- Needed: 1,500 a year, to close the top of a robot's elbow housing over a motor, a hose coil and cables.
- Datum: a point on the housing's flat rim, square above the elbow axis and 68 mm from it; x across, y to the rear, z off the rim.
- M3 threads, 6 deep, at (±51, −198), (±54.5, −112), (±55.5, −10) and (±43, 60).
- In front, the next housing's face stands at about y = −208.5 and rises some 6 mm above the rim.
- Below: a motor up to z = 24 (x ±20, y −160 to −81); a sheet hood up to z = 25 (x ±50, y −79 to −43); a cable bundle up to z = 31 near (−38, −62); a stack of hose unions, with its screw, up to z = 30 near (44, −2).
- The elbow swings between two cheeks, at x = −63 and 64.
- Users may mount a signal lamp on top.
- Indoor use, 45 °C, flame-retardant.

The contents set the height and the cheeks set the width. The cover is 123 mm wide, at least 1.5 mm clear of each cheek, and its crown stands about 42 mm above the rim. Less the 2.5 mm wall, that clears the cable bundle by several millimetres. The skin falls toward the rear, and clears the screw of the hose unions by only 1.5 mm: this is the tightest place.

PC-ABS V0, moulded in colour, gives the curved skin, the screw pockets and the lamp seat in one piece. The sides lean in by 10°, which helps release from the mould, and the upper edges are rounded to 8 mm.

At the front the cover is only 5 mm high, a little under the neighbouring housing's top, and rises from there at 28° for about 9 mm, then at 17°. No blunt face stands above the joint.

Eight M3 screws hold it, with 3 mm of plastic under each head. The cover is 284 mm long, so its holes are 3.6 mm to allow for moulding shrinkage and heat. A flat round seat of 42 mm takes the lamp.

CAD program (CadQuery, mm):

```python
"""Elbow cover."""

import math
import cadquery as cq

DRAFT = math.tan(math.radians(1.1))
COVER_WALL, COVER_SEAT, COVER_POCKET = 2.5, 3, 3.6  # wall, plastic under a head, pocket radius


def polar(r, angle, at=(0, 0)):
    return at[0] + r * math.cos(math.radians(angle)), at[1] + r * math.sin(math.radians(angle))


def both(*points):
    """The points and their mirror images in u."""
    return [(s * u, v) for u, v in points for s in (1, -1)]


def rect(u0, u1, v0, v1, r):
    return [(u0 + r, v0 + r, r), (u1 - r, v0 + r, r), (u1 - r, v1 - r, r), (u0 + r, v1 - r, r)]


def rounded(*corners):
    """The outline of a polygon whose corners (u, v, radius) are rounded."""
    circles = []
    for k, (u, v, r) in enumerate(corners):
        back, on = ((cq.Vector(*corners[i % len(corners)][:2]) - cq.Vector(u, v)).normalized() for i in (k - 1, k + 1))
        turn = on.cross(back).z
        centre = cq.Vector(u, v) + (back + on) * (r / abs(turn))
        circles.append((centre.x, centre.y, math.copysign(r, turn)))
    return circles


def tangent(a, b):
    """The direction, in degrees, of the band's outward normal between two circles."""
    return math.degrees(math.atan2(b[1] - a[1], b[0] - a[0]) - math.acos(round((a[2] - b[2]) / math.dist(a[:2], b[:2]), 12)))


def inset(outline, by):
    return [(u, v, r - by) for u, v, r in outline]


ELBOW_R = 70
ELBOW_HALF = 61.5
ELBOW_SIDE = [(0, 0, ELBOW_R), (22, 26, 70), (-75, -60, 180), (-240, 84, 12), (-240, 6, 12), (-76, -57.5, -25)]
SEAM_TILT, SEAM_Z = -8, 68  # the cover's seam falls toward the rear
ELBOW_PLAN = rounded((-55.5, -280, 12), (55.5, -280, 12), (ELBOW_HALF, -70, 300), (ELBOW_HALF, 42, 60), (26, 116, 12), (-26, 116, 12), (-ELBOW_HALF, 42, 60),
                     (-ELBOW_HALF, -70, 300))
ELBOW_COVER_FRONT, ELBOW_COVER_LEAN, ELBOW_COVER_EDGE, ELBOW_COVER_LIP, ELBOW_COVER_BEVEL = -208, 10, 8, 5, 28
ELBOW_COVER_SCREWS = both((51, -198), (54.5, -112), (55.5, -10), (43, 60))
LAMP_BOSS_D, LAMP_BOSS, LAMP_BOSS_H = 42, (-18, 14), 38


def tilted(angle, at):
    """A workplane at a point, turned about X from the horizontal."""
    a = math.radians(angle)
    return cq.Workplane(cq.Plane(origin=at, xDir=(1, 0, 0), normal=(0, -math.sin(a), math.cos(a))))


def band(workplane, outline):
    """Draws the closed wire of an outline."""
    normals = [tangent(a, b) for a, b in zip(outline, outline[1:] + outline[:1])]
    wire = workplane.moveTo(*polar(outline[0][2], normals[-1], outline[0]))
    for k, (u, v, r) in enumerate(outline):
        start, end, after = normals[k - 1], normals[k], outline[(k + 1) % len(outline)]
        turn = (end - start) % 360 - (360 if r < 0 else 0)
        wire = wire.threePointArc(*(polar(r, start + turn * t, (u, v)) for t in (0.5, 1)))
        line = polar(r, end, (u, v)), polar(after[2], end, after)
        if math.dist(*line) > 0.001:
            wire = wire.lineTo(*line[1])
    return wire.close()


def blend(rows):
    """Lofts through rows of (level, outline)."""
    wires = [band(cq.Workplane("XY", origin=(0, 0, level)), outline).val() for level, outline in rows]
    return cq.Workplane(obj=cq.Solid.makeLoft(wires, True))


def drafted(outline, start, end, slope=DRAFT):
    """An outline from start to end that narrows with its distance from the start."""
    return blend([(level, inset(outline, slope * abs(level - start))) for level in (start, end)])


def creases(body, least=20):
    """The edges at which faces meet at an angle."""
    shape = body.val()

    def creased(edge):
        middle = edge.positionAt(0.5)
        normals = [face.normalAt(middle) for face in edge.ancestors(shape, "Face").Faces()]
        return len(normals) == 2 and math.degrees(normals[0].getAngle(normals[1])) > least

    return body.edges().filter(creased)


def on_rim(outline, points):
    """Moves each point to the nearest straight side of an outline."""
    sides = [(a, tangent(a, b)) for a, b in zip(outline, outline[1:] + outline[:1])]
    moved = []
    for u, v in points:
        gap, angle = min((r + (cu - u) * math.cos(math.radians(n)) + (cv - v) * math.sin(math.radians(n)), n) for (cu, cv, r), n in sides)
        x, y = polar(gap, angle, (u, v))
        moved.append((round(x, 1), round(y, 1)))
    return moved


def cover_body(wall, start):
    """The cover's solid form, inset by a wall."""
    side = band(cq.Workplane("YZ", origin=(-90, 0, 0)), inset(ELBOW_SIDE, wall)).extrude(180)
    side = side.rotate((0, 0, 0), (1, 0, 0), -SEAM_TILT).translate((0, 0, -SEAM_Z))
    lean = math.tan(math.radians(ELBOW_COVER_LEAN))
    body = side.intersect(blend([(z, inset(ELBOW_PLAN, wall + z * lean)) for z in (-145, 45)]))
    body = creases(body).fillet(ELBOW_COVER_EDGE - wall)
    body = body.intersect(drafted(rect(-90, 90, ELBOW_COVER_FRONT + wall, 150, 5), start, 60))
    bevel = tilted(ELBOW_COVER_BEVEL, (0, ELBOW_COVER_FRONT, ELBOW_COVER_LIP)).workplane(offset=-wall).rect(400, 400).extrude(100)
    return body.cut(bevel)


def crown(z0, d0, z1, d1):
    """A cone on the axis of the lamp boss, between two levels and diameters."""
    return (
        tilted(SEAM_TILT, (*LAMP_BOSS, LAMP_BOSS_H))
        .workplane(offset=z0)
        .circle(d0 / 2)
        .workplane(offset=z1 - z0)
        .circle(d1 / 2)
        .loft()
    )


outer = cover_body(0, 0)
outer = outer.union(crown(-8, LAMP_BOSS_D + 4, 0, LAMP_BOSS_D))  # seat for a signal lamp
outer = outer.cut(crown(-1, 4, 0.5, 8.5))

room = cover_body(COVER_WALL, -1)
room = room.union(crown(-8 - COVER_WALL, LAMP_BOSS_D, -COVER_WALL, LAMP_BOSS_D - 4))

# a pocket for each screw in the cover's edge, walled inside
for (u, v), (eu, ev) in zip(ELBOW_COVER_SCREWS, on_rim(ELBOW_PLAN, ELBOW_COVER_SCREWS)):
    slot = [(u, v, COVER_POCKET), (u + 3 * (eu - u), v + 3 * (ev - v), COVER_POCKET + 1)]
    outer = outer.cut(drafted(slot, COVER_SEAT, 55, -DRAFT))
    room = room.cut(drafted(inset(slot, -2.4), -2, 55, -DRAFT))

holes = (
    cq.Workplane("XY", origin=(0, 0, -1))
    .pushPoints(ELBOW_COVER_SCREWS)
    .circle(3.6 / 2)  # ISO 273 coarse, as the cover is long
    .extrude(COVER_SEAT + 1)
)

result = outer.cut(room).cut(holes)
```
